In a steering servo, two gears turn on a fixed, hardened pin that stands in an aluminium deck. This part holds the pin's foot and carries the lower gear. Datum: the deck's top face, in mm.

- Pin: 2.0 diameter, standing on the hole's floor at 4.1 below the deck. It must slip out by hand when the gears are changed.
- Lower gear: runs on the part at 0.2 above the deck. Its end face reaches from 2.3 to 14 diameter, at up to 8,300 rpm.
- Deck: a hole in it yields at an edge pressure of about 380 MPa. Its hole is bored to suit, 5 at most.
- Load at stall: up to 440 N sideways at the deck's face, together with a 1.1 N m moment that tilts the pin the same way.
- Greased and sealed in; 3,000 a year.

Set straight into the deck, the pin would press on the hole's edge with 4 x 440/(2 x 4.1) + 6 x 1,100/(2 x 4.1²) = 411 MPa, over what the aluminium bears. A bush 3.5 mm across and 3.6 mm deep in the deck lowers that to about 285 MPa.

It is turned from 42CrMo4 as sold. The pin stands still in it, so the bore needs strength but no hardening. The outside is 0.02 mm over its 3.5 mm hole, for a press fit. The bore is reamed to 2.02 mm, and pressing closes it by about 0.01 mm, so the pin still slips.

A flange 4.5 mm across and 0.2 mm thick sets the gear's height and takes its thrust. The bush ends 0.5 mm above the hole's floor, because a reamer does not cut to the bottom of a blind hole. A small countersink guides the pin in.

The part in CadQuery (millimetres):

```python
"""Deck bush, drawn upside down: z = 0 is the flange's face, the deck's top face is at z = 0.2, and +z points down into the deck."""

import cadquery as cq

EDGE = 0.2  # chamfer outside, at the end that is pressed in
LEAD_IN = 0.15
SHIM_T = 0.2
SLIP_PLAY = 0.02
PRESS_FIT = 0.02
PIN_D = 2
DECK_BUSH = (PIN_D + SLIP_PLAY, 3.5, 4.5, 3.8)
FLANGE_T = SHIM_T


def bush_profile(sizes):
    """Half section of a bush's outside, from the flange's face."""
    _, outside, flange, length = sizes
    r = (outside + PRESS_FIT) / 2
    return [(flange / 2, 0), (flange / 2, FLANGE_T), (r, FLANGE_T), (r, length - EDGE), (r - EDGE, length)]


sizes = DECK_BUSH

bore, length = sizes[0], sizes[3]
result = (
    cq.Workplane("XZ")
    .polyline([(0, 0), *bush_profile(sizes), (0, length)])
    .close()
    .revolve(360, (0, 0, 0), (0, 1, 0))
    .faces("<Z")
    .workplane(origin=(0, 0, 0))
    .cskHole(bore, bore + 2 * LEAD_IN, 90)
)
```
